At the bottom of a drone's spray tank, this part closes the outlet and carries what has to pass through it. The neck is 37 mm outside with a 30 mm mouth. A union nut with a 31 mm window presses the part up against a 3 mm rubber gasket on the neck's rim, and turns without turning the part. A G1/4 elbow screws in from below and a G1/4 strainer from above, each with 7 mm of thread; the elbow is 18.5 mm over its corners. A level sensor with an M5 thread, an 8 mm body and a nut 9.2 mm over its corners goes beside them. Crop chemicals stand on it all season; 1,000 are made a year.

Everything has to fit within the 30 mm mouth, so the layout comes first. The port's centre lies 4.5 mm off the middle and the sensor's 9.9 mm off on the opposite side, 14.4 mm apart. The elbow and the sensor's body then clear each other by at least 1.1 mm, and the sensor's nut stays just inside the mouth.

Polypropylene resists the chemicals and moulds cheaply. The disc is 37.2 mm across and 3 mm thick, so the nut holds it by a rim about 3 mm wide.

Two 7 mm threads meet in one port, which therefore has to be longer than 14 mm. A boss 18.4 mm across rises into the tank and makes it 15 mm, with 2.6 mm of wall round the thread at the boss's foot and 2.4 mm at its top. The core leaves a smaller hole, 11.2 mm narrowing to 10.6 mm; it is drilled out to 11.8 mm, and the G1/4 thread is tapped afterwards. A flat on the rim keeps the gate's stub inside the round, where the nut can't catch it.

CAD program (CadQuery, mm):

```python
"""Outlet plate."""

import math
import cadquery as cq


def polar(radius, angle):
    return radius * math.cos(math.radians(angle)), radius * math.sin(math.radians(angle))


DRAFT = 1
OUTLET_D = 37
OUTLET_FLOOR_T = 3
SENSOR_TURN = -38
OUTLET_FLAT = 18  # on the plate's rim, for the gate's stub
PORT_AT = polar(-4.5, SENSOR_TURN)
PORT_D = 13.16
PORT_L = 15
SENSOR_AT = polar(9.9, SENSOR_TURN)
SENSOR_D = 5

plate = cq.Workplane("XY").circle((OUTLET_D + 0.2) / 2).extrude(OUTLET_FLOOR_T, taper=DRAFT)
rim = cq.Workplane("YZ", origin=(-OUTLET_FLAT, 0, 0)).rect(2 * OUTLET_D, 2 * OUTLET_D).extrude(-OUTLET_D)
port = (
    cq.Workplane("XY", origin=(*PORT_AT, OUTLET_FLOOR_T))
    .circle(18.4 / 2)
    .extrude(PORT_L - OUTLET_FLOOR_T, taper=DRAFT)
)
port_hole = cq.Workplane("XY", origin=(*PORT_AT, 0)).circle(PORT_D / 2).extrude(PORT_L)
sensor_hole = cq.Workplane("XY", origin=(*SENSOR_AT, 0)).circle((SENSOR_D + 0.2) / 2).extrude(OUTLET_FLOOR_T)

result = plate.cut(rim).union(port).cut(port_hole).cut(sensor_hole)
```
